Rotor for eight 1.5 or 2 ml tubes, spinning at 6,000 rpm. Tubes: 10.8 mm body, 13 mm rim, 38.4 mm long under the rim, up to 3.5 g, loaded from above in opposite pairs. Tips must run at 40 mm radius or more.

Datum: top of the drive hub, on its axis. The hub is 14 mm across at z = -8 and tapers inward 0.55° going up, with flats 12 mm apart. Below z = -8 a 45° flank leads into a 12.8 mm groove. A 19 mm disc starts at z = -10.5.

Users push the rotor on and pull it off by hand, at most 25 N, no tools.

Room: deck at z = -26.5; a cover over the motor, from z = -13 at 8 mm radius through -14 at 16.5 mm to -25 at 37 mm; the lid leaves 50 mm radius at z = 7 and 39 mm at z = 17.

20,000 a year, wiped with 70% ethanol.

A full tube pulls with 0.0035 × 628² × 0.034 = 47 N. I mould the rotor in ABS, gated at its centre for balance.

The rims sit at 22.3 mm radius, tilted 40°, which puts the tips at 48 mm and 4.4 mm above the deck. The holes are 11.1 mm with flat seats for the rims. A pair of short ribs inside the skirt cradles each tube lower down.

With only two tubes the rotor would pull oval, so eight webs, 1.5 mm thick with rounded roots, tie hem to dish between the holes. I estimate 11 to 16 MPa there, to be tested.

In the socket, two cheeks centre on the taper and take torque from the flats. Two fingers, 4.8 mm wide, hook under the 45° flank and stay bent by 0.12 mm, which holds the rotor down yet lets it pull off. Slides under the hem form the hooks.

The part in CadQuery (millimetres):

```python
"""Tube rotor."""

from math import cos, radians, tan
import cadquery as cq

POST_DRAFT = tan(radians(0.6))
HUB_D = 14
HUB_FLATS = 12
HUB_TAPER = 0.55
GROOVE_Z = 8
SOCKET_R, SOCKET_WALL, SOCKET_L, SOCKET_PLAY, CHEEK_W, ROOF = 7.1, 1.3, 10, 0.04, 11.2, 2
FINGER_W, FINGER_T, FINGER_TIP, HOOK_R, HOOK_PRELOAD = 4.8, 1.35, 1, 6.5, 0.12
DIMPLE_D, BUTTON_R, BUTTON_Z = 2, 5.5, ROOF + 0.3
TILT = 40
PLACES = 8
FIRST_PLACE, WEB_T, WEB_ROOT_R = 180 / PLACES, 1.5, 0.8  # a web lies on each axis of the socket, the holes between the webs
DISH_R, DISH_T, CROWN_R, SHOULDER_Z, ROTOR_R = 29.3, 3, 32.8, 10, 40.5
SEAT_R, SEAT_Z, TUBE_HOLE = 22.3, 8, 11.1  # tube 1.5 and tube 2 hole
TUBE_RIM_D = 13


def across(points, width):
    """A (y, z) outline drawn out along x."""
    return cq.Workplane("YZ").polyline(points).close().extrude(width / 2, both=True)


def turned(points):
    """An (r, z) outline revolved about z."""
    return cq.Workplane("XZ").polyline(points).close().revolve(360, (0, 0, 0), (0, 1, 0))


def about_z(part, angle):
    return part.rotate((0, 0, 0), (0, 0, 1), angle)


def blade(width, z):
    """A slab along x that thickens upward from z by the draft."""
    low, high = width / 2, width / 2 + 20 * POST_DRAFT
    return across([(-low, z), (low, z), (high, z + 20), (-high, z + 20)], 2 * ROTOR_R)


def gate_dimple(z):
    """Left where the sprue is drilled off."""
    return turned([(0, z - 0.3 * DIMPLE_D), (DIMPLE_D / 2, z), (0, z)])


def hook_ramp(r):
    """A point of the hook's back, drawn free: it lies HOOK_PRELOAD inside the flank of the hub's groove, and so pulls the rotor down."""
    return r, r + HOOK_PRELOAD - HUB_D / 2 - GROOVE_Z


def hub_radius(z):
    return HUB_D / 2 - (GROOVE_Z + z) * tan(radians(HUB_TAPER))


def at_fingers(points):
    """An (x, z) outline as wide as a finger, on both sides of the socket."""
    return (
        cq.Workplane("XZ").polyline(points).close().extrude(FINGER_W, both=True)
        .mirror("YZ", union=True)
        .intersect(blade(FINGER_W, -SOCKET_L))
    )


def socket():
    """The rotor's coupling: the hub's taper centres two cheeks, its flats drive them, and two fingers hook into its groove"""
    r, out = SOCKET_R, SOCKET_R + SOCKET_WALL
    play = SOCKET_PLAY / 2
    flat = HUB_FLATS / 2 + play
    flat_low = flat + SOCKET_L * tan(radians(HUB_TAPER))
    bore = turned([(0, -SOCKET_L), (hub_radius(-SOCKET_L) + play, -SOCKET_L), (hub_radius(0) + play, 0), (0, 0)]).intersect(
        across([(-flat_low, -SOCKET_L), (flat_low, -SOCKET_L), (flat, 0), (-flat, 0)], 2 * out)
    )
    lead_in = turned([(0, -SOCKET_L), (r + 0.4, -SOCKET_L), (r - 1.6, 2 - SOCKET_L), (0, 2 - SOCKET_L)])
    return (
        turned([(0, -SOCKET_L), (out, -SOCKET_L), (out + 0.12, 0), (0, 0)])
        .cut(bore)
        .cut(lead_in)
        .intersect(about_z(blade(CHEEK_W, -SOCKET_L), 90))
        .union(at_fingers([(r, 0), hook_ramp(r), hook_ramp(HOOK_R), (HOOK_R + 0.02, 1.1 - SOCKET_L), (r + 0.1, -SOCKET_L), (r + FINGER_TIP, -SOCKET_L), (r + FINGER_T, 0)]))
    )


def tube_seats():
    """Where each tube's rim lies on the dish; z runs up the tube."""
    seat = cq.Location((SEAT_R, 0, SEAT_Z)) * cq.Location((0, 0, 0), (0, 1, 0), -TILT)
    return [cq.Location((0, 0, 0), (0, 0, 1), FIRST_PLACE + k * 360 / PLACES) * seat for k in range(PLACES)]


def dish(r, depth=0):
    """A point of the tube rotor's cone, or so deep under it."""
    return r, SEAT_Z + (r - SEAT_R) * tan(radians(TILT)) + (0.1 - depth) / cos(radians(TILT))


top = dish(DISH_R)[1]
foot = lambda z, depth: (SEAT_R + (z - dish(SEAT_R, depth)[1]) / tan(radians(TILT)), z)

section = (
    cq.Sketch()
    .polygon([(0, 0), (ROTOR_R, 0), (ROTOR_R - 0.1, 1.7),
              (CROWN_R + 1.2, SHOULDER_Z), (CROWN_R + 0.3, SHOULDER_Z + 0.4), (CROWN_R, top), (DISH_R, top), foot(ROOF, 0),
              (BUTTON_R, ROOF), (BUTTON_R - 0.3, BUTTON_Z), (0, BUTTON_Z), (0, 0)])
    .vertices(">Y").fillet(1.5)
)
for corner, radius in (((ROTOR_R, 1.7, 0), 2.5), ((CROWN_R + 1.2, SHOULDER_Z, 0), 1.5)):
    section = section.reset().vertices(cq.selectors.NearestToPointSelector(corner)).fillet(radius)
section = section.reset()
rotor = cq.Workplane("XZ").placeSketch(section).revolve(360, (0, 0, 0), (0, 1, 0))

# the webs between the pockets tie hem to dish and keep a partly loaded rotor round
hollow = (
    cq.Sketch()
    .polygon([foot(-2, DISH_T), dish(30.5, DISH_T), (ROTOR_R - 3.3, 1), (ROTOR_R - 3, -2), foot(-2, DISH_T)])
    .vertices("not <Y").fillet(2)
    .reset()
)
pocket = (
    cq.Workplane("XZ").placeSketch(hollow).revolve(360 / PLACES, (0, 0, 0), (0, 1, 0))
    .cut(blade(WEB_T, -3))
    .cut(about_z(blade(WEB_T, -3), 360 / PLACES))
)
pocket = pocket.faces("%PLANE").faces("not <Z").edges("not <Z").fillet(WEB_ROOT_R)
for k in range(PLACES):
    rotor = rotor.cut(about_z(pocket, k * 360 / PLACES))

# a pair on the skirt cradles each spinning tube
rib = (
    cq.Workplane("XZ")
    .polyline([(ROTOR_R - 6.5, 0.5), (ROTOR_R - 1.2, 0.5), (31.5, 11.5)]).close()
    .extrude(2, both=True)
    .intersect(blade(1.8, 0))
)
ribs = rib.translate((0, -2.5, 0)).union(rib.translate((0, 2.5, 0)))
for k in range(PLACES):
    rotor = rotor.union(about_z(ribs, FIRST_PLACE + k * 360 / PLACES))

hole_r, rim_r = TUBE_HOLE / 2, TUBE_RIM_D / 2
tube = turned([(0, -20), (hole_r, -20), (hole_r, 0),
               (rim_r + 0.1, 0), (rim_r + 1.6, 1.5),  # flat seat for the rim
               (hole_r, 1.5), (hole_r, 20), (0, 20)])
for seat in tube_seats():
    rotor = rotor.cut(cq.Workplane(obj=tube.val().moved(seat)))

result = rotor.union(socket()).cut(gate_dimple(BUTTON_Z))
```
